This lid closes a filter bay at one end of a pool robot; an owner opens it by hand, in the sun. Datum: robot centre, floor; y toward the lid's end, mm.

- Body edge in side view: y 139.6 z 116, y 96 z 173 (radius 28), y 46 z 177 (radius 8), then straight up, all less a seam of 0.2 to 0.4 mm. The lid lies flush with the body, whose crown falls from z 274 at y 46 to z 136 at y 208.
- A hinge part with a 2.4 mm flange is bonded inside the nose, 1 mm above a plane rising outward at 46° from y 143, z 85.
- A latch screws up against z 239 at x ±18, y 106 (2.9 mm screws). Its paddle, 57.4 wide, y 57.3 to 94.8, is pressed from above. Its tongue's top lies at z 256.5; little water may pass there.
- The filter's grip, top at z 240, x ±98, y 88, must not rise.
- Suction: up to 2 kPa inside y 124.
- 80,000 a year.

The lid is a curved shell that lives in the sun, so it is ASA, injection moulded with a 2.5 mm wall. Suction over roughly 280 × 80 mm comes to 45 N, which the crowned shape carries without ribs.

The nose stands 2.5 mm proud of the body's line. That leaves about 3 mm of wall outside the rebate in which the hinge part's flange is bonded.

The latch gets a window of 58 × 40 mm with 6 mm corners, 0.3 mm wider than the paddle on each side. Two 6.5 mm bosses with 2.4 mm pilot holes take its screws. Just before the window a collar, 1.8 mm thick, reaches down to 0.2 mm above the latch's tongue and nearly shuts that gap to water.

Two ribs at x ±90 end at z 240.5, so the filter can lift only 0.5 mm. The middle of the top is scooped, up to 9 mm deep.

CAD program (FreeCAD, mm):

```python
"""Lid."""

import math
import FreeCAD as App
import Part
from FreeCAD import Vector

WALL = 2.5
RIB = 1.6
DRAFT, LEAST_DRAFT = 0.6, 0.5
ROOT_R = RIB / 2
LAP_GAP = 0.1
SMALL_PILOT = 2.4
SMALL_BOSS = 6.5
SKIN = ((0, 167, 143, 265, 275, 9), (23, 167, 143, 265, 275, 9), (46, 167, 143, 264, 274, 9), (73, 167, 141, 260, 271, 9),
        (100, 167, 138, 248, 262, 8), (126, 167, 136, 227, 243, 6), (150, 164, 136, 200, 218, 3), (172, 156, 137, 171, 191, 1),
        (190, 147, 137, 144, 165, 0.3), (208, 138, 134, 114, 136, 0.3))
SKIN_FOOT, CREASE_R, SCOOP_X, SCOOP_RAMP = 70, 9, 40, 12
DECK_Y = 45
LID_EDGE = ((139.6, 116), (96, 173, 28), (DECK_Y + 1, 177, 8), (DECK_Y - 0.3, 300))
NOSE_FOOT, NOSE_ANGLE = (143, 85), 46
BEAD, BEAD_FOOT, BEAD_ANGLE = 2.5, (139, 115), 33
LATCH_X = 29
LATCH_Y = (55, 95)
LATCH_SCREW = (18, 106)
LATCH_SEAT_Z = 239
LATCH_HOOK = ((42.25, 256.5, ROOT_R), (42.35, 259.3), (40.8, 259.3), (34.5, 250.2), (37.2, 250.2), (41, 254.5))
FILTER_GRIP_Z = 240
DECK_TOP = SKIN[0][4]


def polar(r, angle, a=0, b=0):
    return a + r * math.cos(math.radians(angle)), b + r * math.sin(math.radians(angle))


def outline(*corners):
    """A wire through corners (a, b), or (a, b, radius) where they are rounded."""
    points, turns, edges = [Vector(c[0], c[1], 0) for c in corners], [], []
    for k, (corner, p) in enumerate(zip(corners, points)):
        r = corner[2] if len(corner) > 2 else 0
        if not r:
            turns.append((p,))
            continue
        back, on = (points[k - 1] - p).normalize(), (points[(k + 1) % len(points)] - p).normalize()
        half = back.getAngle(on) / 2
        turns.append((p + back * (r / math.tan(half)),
                      p + (back + on).normalize() * (r / math.sin(half) - r),
                      p + on * (r / math.tan(half))))
    for turn, following in zip(turns, turns[1:] + turns[:1]):
        if len(turn) == 3:
            edges.append(Part.Arc(*turn).toShape())
        if (turn[-1] - following[0]).Length > 1e-6:
            edges.append(Part.LineSegment(turn[-1], following[0]).toShape())
    return Part.Wire(edges)


def rect(z, a0, a1, b0, b1, r=0):
    wire = outline((a0, b0, r), (a1, b0, r), (a1, b1, r), (a0, b1, r))
    wire.translate(Vector(0, 0, z))
    return wire


def block(z, a0, a1, b0, b1, depth, taper=DRAFT, r=0):
    """A rectangle extruded from height z, its walls leaning inward by the taper."""
    lean = abs(depth) * math.tan(math.radians(taper))
    near = rect(z, a0, a1, b0, b1, r)
    far = rect(z + depth, a0 + lean, a1 - lean, b0 + lean, b1 - lean, r - lean if r else 0)
    return Part.makeLoft([near, far], True, True)


def peg(z, d, a, b, depth, taper=DRAFT):
    """A disc extruded up from height z, its wall leaning inward by the taper."""
    lean = depth * math.tan(math.radians(taper))
    return Part.makeCone(d / 2, d / 2 - lean, depth, Vector(a, b, z))


def mirrored(solids):
    """With their images on the other side."""
    return solids + [s.mirror(Vector(0, 0, 0), Vector(1, 0, 0)) for s in solids]


def bezier(poles):
    curve = Part.BezierCurve()
    curve.setPoles(poles)
    return curve.toShape()


def skin_section(y, foot, crease_x, crease_z, top, scoop):
    """Two flanks, two rounded creases and a crowned top."""
    at = lambda x, z: Vector(x, y, z)
    rise, corner = crease_z - SKIN_FOOT, at(crease_x, crease_z)
    flank = [at(foot - 0.02 * rise * k / 3, SKIN_FOOT + rise * k / 3) for k in range(3)]
    flank.append(corner + (flank[2] - corner).normalize() * CREASE_R)
    crown = lambda x: top - (top - crease_z) * (x / crease_x) ** 2
    lean = lambda a, b: at((a + b) / 2, top - (top - crease_z) * a * b / crease_x ** 2)
    shoulder, brink, sunk = crease_x - CREASE_R, SCOOP_X + SCOOP_RAMP, Vector(0, 0, scoop)
    edge = at(shoulder, crown(shoulder))
    high, low = at(brink, crown(brink)), at(SCOOP_X, crown(SCOOP_X)) - sunk
    curves = [flank,
              [flank[3], corner, edge],
              [edge, lean(shoulder, brink), high],
              [high, lean(brink, brink - 8), lean(SCOOP_X, SCOOP_X + 8) - sunk, low]]
    flip = lambda p: at(-p.x, p.z)
    middle = [low, lean(SCOOP_X, -SCOOP_X) - sunk, flip(low)]
    curves += [middle] + [[flip(p) for p in c[::-1]] for c in curves[::-1]]
    return Part.Wire([bezier(c) for c in curves] + [Part.LineSegment(flip(flank[0]), flank[0]).toShape()])


def skin_rows(wall):
    rows = []
    for k, (y, foot, crease_x, crease_z, top, scoop) in enumerate(SKIN):
        before, after = SKIN[max(k - 1, 0)], SKIN[min(k + 1, len(SKIN) - 1)]
        deep = lambda i: wall * math.hypot(1, (after[i] - before[i]) / (after[0] - before[0]))
        rows.append((y, foot - deep(1), crease_x - 1.15 * deep(1), crease_z - 0.9 * deep(3), top - deep(4), scoop))
    return rows


def skin(wall=0.0):
    """The outer shape of one end with the lid's scoop, less a wall."""
    return Part.makeLoft([skin_section(*row) for row in skin_rows(wall)], True, False, False, 8)


def through(*corners):
    """All that lies within an outline in (y, z), from side to side."""
    face = Part.Face(outline(*corners))
    face.Placement = App.Placement(Vector(-250, 0, 0), App.Rotation(Vector(1, 1, 1), 120))
    return face.extrude(Vector(500, 0, 0))


def under(foot, angle):
    """All that lies under a plane that rises toward the end from its foot."""
    low, high = polar(-60, angle, *foot), polar(140, angle, *foot)
    return through(low, (low[0], 0), (high[0], 0), high)


def lid_side():
    """All that lies over the lid's rim."""
    return through(NOSE_FOOT, polar(130, NOSE_ANGLE, *NOSE_FOOT), (240, 300), *LID_EDGE[::-1])


def latch_window():
    return block(DECK_TOP, -LATCH_X, LATCH_X, *LATCH_Y, -28, r=6)


def collar_side():
    """All that lies over the foot of the latch's collar, whose ends slope up to the skin."""
    foot = LATCH_HOOK[0][1] + 2 * LAP_GAP
    return through((DECK_Y, foot), (LATCH_Y[0] + 8, foot), (LATCH_Y[0] + 12, DECK_TOP), (DECK_Y, DECK_TOP))


def make_lid():
    lid = skin(0)
    lid = lid.fuse(skin(-BEAD).common(under(BEAD_FOOT, BEAD_ANGLE)))
    lid = lid.common(lid_side())
    lid = lid.cut(skin(WALL))
    lid = lid.cut(skin(0.6).common(under((BEAD_FOOT[0], BEAD_FOOT[1] - 4), BEAD_ANGLE)))
    # Bosses for the latch, and ribs that hold the filter down
    inside = [peg(LATCH_SEAT_Z, SMALL_BOSS, *LATCH_SCREW, 20, -DRAFT),
              block(FILTER_GRIP_Z + 0.5, 90, 91.3, 78, 98, 30, -DRAFT)]
    # A collar before the latch's window closes on the latch's tongue
    collar = block(LATCH_HOOK[0][1], -LATCH_X - RIB, LATCH_X + RIB, LATCH_Y[0] - RIB, LATCH_Y[0] + 24,
                   15, -DRAFT, 6 + RIB).common(collar_side())
    limit = skin(WALL / 2)
    lid = lid.multiFuse([s.common(limit) for s in mirrored(inside) + [collar]]).removeSplitter()
    for pilot in mirrored([peg(LATCH_SEAT_Z, SMALL_PILOT, *LATCH_SCREW, 8.5, LEAST_DRAFT)]):
        lid = lid.cut(pilot)
    return lid.cut(latch_window())


result = make_lid()
Part.show(result)
```
